- **Job:** carry the hub of a small acetal gear where it passes through the side frame of a pool robot.
- **Datum:** the frame's outer face, on the gear's axis; x outward.
- **Frame hole:** 18 mm at the face, narrowing inward at 0.6° per side, 13.5 mm deep. A keyway 3.2 mm wide and 8.2 mm long reaches 10.1 mm from the axis.
- **Gear hub:** 14 mm at x 2.2, where the gear's back face lies, narrowing inward at 0.6° per side and running through the hole.
- **Load:** 137 N across the axis at x 7.7, at the motor's current limit; 110 rpm.
- **Environment:** pool water with fine grit, no grease, no upkeep.
- **Volume:** 120,000 a year, four in each robot.

Acetal runs poorly against acetal, so the bush is HDPE, which slides wet without grease. It is injection moulded, with one core for the bore.

The outside is 0.05 mm over the hole and has the same taper, so it tightens as it is pushed home. A 3 mm key stops it turning with the hub. The bore follows the hub's taper with 0.3 mm of play on the diameter.

A flange 23 mm across and 1.5 mm thick stops the bush at the frame's face. It leaves 0.7 mm to the gear's back, and is the surface that the gear runs against if it drifts inward.

Over 14.5 mm of length the mean pressure is 137 / (14 × 14.5) = 0.7 MPa, at 0.08 m/s. The gear overhangs, so the outer end carries more than the mean. Wear there needs a test.

The part in CadQuery (millimetres):

```python
"""Pinion bush. z points outward along the gear's axis; the frame's outer face, the brief's x = 0, lies at z = 3."""

import math
import cadquery as cq

FINE_DRAFT = 0.6
PINION_HUB_D = 14
PINION_BUSH_D = 18
SLEEVE_TO = -10.5
KEY = (2.4, 3, 8)  # a bush's key: depth, width and length
PLATE = 3


def lean(height, draft=FINE_DRAFT):
    return abs(height) * math.tan(math.radians(draft))


def key(d, seat, way):
    """The key that stands on a bush's flange."""
    depth, width, length = KEY
    less = lean(length)
    return (
        cq.Workplane("XY", origin=(0, d / 2 - 0.2, seat))
        .rect(width, depth)
        .workplane(offset=way * length)
        .rect(width - 2 * less, depth - 2 * less)
        .loft(ruled=True)
    )


bore = PINION_HUB_D
outer = PINION_BUSH_D
flange = 23
seat = PLATE
end = SLEEVE_TO + 0.5

way, less = math.copysign(1, end - seat), lean(end - seat)
back, r, shaft = seat - way * 1.5, outer / 2 + 0.025, bore / 2 + 0.15

body = (
    cq.Workplane("XZ")
    .polyline([
        (shaft + 0.4, back),
        (flange / 2, back),
        (flange / 2, seat),
        (r, seat),
        (r - less, end - way * 0.5),
        (r - less - 0.5, end),
        (shaft - less, end),
        (shaft, back + way * 0.4),
    ])
    .close()
    .revolve(360, (0, 0, 0), (0, 1, 0))
)

result = body.union(key(outer, seat, way))
```
